Please design the cross member for the frame of a greenhouse harvesting cart. Four go into each cart, 120 a year.

It joins two parallel side rails at right angles. The rails are square steel tubes, 30 mm wide and 30 mm high, with 270 mm between their inner faces. Its top has to lie level with the rails' tops, because in two of the four places the 8 mm foot plate of a tall mast rests on it. In the same two places its underside has to lie level with the rails' undersides: the feet of the rear axle's bearings are bolted under the rails, are 38 mm wide, and reach 4 mm in under the member's ends.

When the cart brakes with the mast's arm stretched forward, that plate loads one member with up to 1.4 kN, up or down. The load comes in equally at two points, 61 mm either side of the middle. Floors are wet and the air is humid, so no water may stay inside.

Each load point is 135 - 61 = 74 mm from a rail, so 700 N makes 52 N m. I take 30 x 30 x 2 mm tube in S235, the same height as the rails: top and underside come out flush with no packing. With its rounded corners its section modulus is about 1,870 mm³, which gives 28 MPa, and about 31 where the one hole is. Strength is no issue; the flush faces decide the size.

The tube is sawn square to 270 mm and welded to the rails all round. That closes both ends, so a 5 mm hole in the middle of the underside lets the hot gas out during welding and water out later. On the two members by the rear axle the bearing feet cover the lower welds, so these are ground flush before the bearings are bolted on. The top stays whole for the foot plate. All four are alike, so nobody can mix them up at the saw or in the jig.

The part in FreeCAD (millimetres):

```python
"""Cross tube."""

import FreeCAD as App
import Part
from FreeCAD import Vector

TUBE, TUBE_WALL, TUBE_R = 30, 2, 3
RAIL_X = 150
VENT = 5

CROSS_L = 2 * RAIL_X - TUBE


def bar(length, width, r):
    box = Part.makeBox(length, width, width, Vector(-length / 2, -width / 2, -width / 2))
    long_edges = [e for e in box.Edges if abs(e.BoundBox.XLength - length) < 0.01]
    return box.makeFillet(r, long_edges)


def tube(length):
    outer = bar(length, TUBE, TUBE_R)
    inner = bar(length, TUBE - 2 * TUBE_WALL, TUBE_R - TUBE_WALL)
    return outer.cut(inner)


length = CROSS_L

part = tube(length)
part = part.cut(Part.makeCylinder(VENT / 2, TUBE / 2, Vector(0, 0, -TUBE / 2)))

result = part
Part.show(result)
```
